We need the floor of a pallet robot's middle bay, 40 a year. Points are (x, y) in mm from the robot's middle.

Side covers stand at x ±482. Walls are welded on top at y ±384 to ±390, and rails at x ±85 to ±91.

These repeat at (−x, −y):
- battery drawer, 57 kg: M6 at (467, −334), (467, −28); runners M4 at x 113 and 433, y −334 and −28
- electric tray: M5 at (110, 71), (110, 352), (460, 71), (460, 369)
- cover below: M5 at (±265, −372)
- cross wall on top, from rail to side cover: x 91 to 482, y 22 to 27

These occur once:
- charging contacts: M6 at (±66, 290), 14 mm studs at (±25, 290)
- chain slides: M5 at (±40, −200), (±40, 240)
- chain tensioner: M10 bolt with 10.4 mm square neck, moving from y 70 to 120 at x −15

Hands meet the edges.

One flat plate can tie the walls together and take every fixing, so I laser-cut it from 6.35 mm S355. That thickness gives an M6 thread six turns without nuts. The plate is 962 x 780: 1 mm clear of each side cover, and flush with the outer faces of the end walls.

Six windows under the drawers and trays take out about 11 kg. They leave the strips that carry the runners, rails and threads.

The tensioner's slot is 11 wide and 64 long. It lets the bolt travel its 50 mm while the square neck cannot turn. The contact studs get 18 mm holes, 2 mm clear all round.

The plate is too large to tumble, so a router chamfers its edges. Four 6.6 mm holes, at (±440, 0) and (0, ±350), screw it down for that. Threads are drilled and tapped after welding, so that shrinkage does not shift them.

The part in CadQuery (millimetres):

```python
"""Middle floor."""

import cadquery as cq

SKIN = 3.04
PLATE = 6.35
CLEAR = {3: 3.4, 4: 4.5, 5: 5.5, 6: 6.6, 8: 9, 10: 11}
SIDE = 485
AXLE_Y = 525
BAY = 135
INNER_Y = AXLE_Y - BAY
FRAME_SIDE = SIDE - SKIN
BELLY_SCREWS = [(x, y) for x in (-265, 265) for y in (-153, 153)]
TENSIONER_AT = (-15, 80)
TAKE_UP = (-10, 40)
SLIDE_SCREWS = [(-40, 0), (40, 0)]
TUNNEL_SLIDES = [(0, -200), (0, 240)]
CASSETTE_AT = (273, -181)
RUNNER_Y = 153
RUNNER_SCREWS = [(-160, 0), (160, 0)]
CASSETTE_SCREW_X = 194
TRAY_AT = (285, 220)
TRAY_SCREWS = [(110, 71), (110, 352), (460, 71), (460, 369)]
CONTACTS_AT, CONTACT_EARS, CONTACT_STUDS = (0, 290), (-66, 66), (-25, 25)


def window(size, r, *points):
    return cq.Workplane("XY").pushPoints(points).rect(*size).extrude(PLATE).edges("|Z").fillet(r)


def both(v):
    return -v, v


def shifted(points, by):
    return [(x + by[0], y + by[1]) for x, y in points]


def opposite(points):
    """The points, and the same at the other end of the robot."""
    return [*points, *[(-x, -y) for x, y in points]]


CASSETTE_SCREWS = [(CASSETTE_SCREW_X, y) for y in both(RUNNER_Y)]
JIG_HOLES = opposite([(440, 0), (0, 350)])  # the plate is screwed down through them while its edges are broken


def make_middle_floor():
    return (
        cq.Workplane("XY")
        .rect(2 * FRAME_SIDE - 2, 2 * INNER_Y)
        .extrude(PLATE)
        .cut(window((270, 115), 20, *opposite(shifted([(0, y) for y in both(80)], CASSETTE_AT))))
        .cut(window((250, 200), 20, *opposite([TRAY_AT])))
        .faces(">Z")
        .workplane(origin=(0, 0, 0))
        .pushPoints(opposite([*TRAY_SCREWS, *[(x, y - AXLE_Y) for x, y in BELLY_SCREWS if y > 0]]))
        .hole(5)
        .pushPoints(opposite(shifted(CASSETTE_SCREWS, CASSETTE_AT)))
        .hole(6)
        .pushPoints(shifted([(x, 0) for x in CONTACT_EARS], CONTACTS_AT))
        .hole(6)
        .pushPoints(shifted([(x, 0) for x in CONTACT_STUDS], CONTACTS_AT))
        .hole(18)
        .pushPoints(opposite(shifted([(x, y) for x, _ in RUNNER_SCREWS for y in both(RUNNER_Y)], CASSETTE_AT)))
        .hole(4)
        .pushPoints([p for at in TUNNEL_SLIDES for p in shifted(SLIDE_SCREWS, at)])
        .hole(5)
        .pushPoints(JIG_HOLES)
        .hole(CLEAR[6])
        .cut(window((CLEAR[10], TAKE_UP[1] - TAKE_UP[0] + 14), 1, (TENSIONER_AT[0], TENSIONER_AT[1] + sum(TAKE_UP) / 2)))  # for the tensioner bolt's square neck
    )


result = make_middle_floor()
```
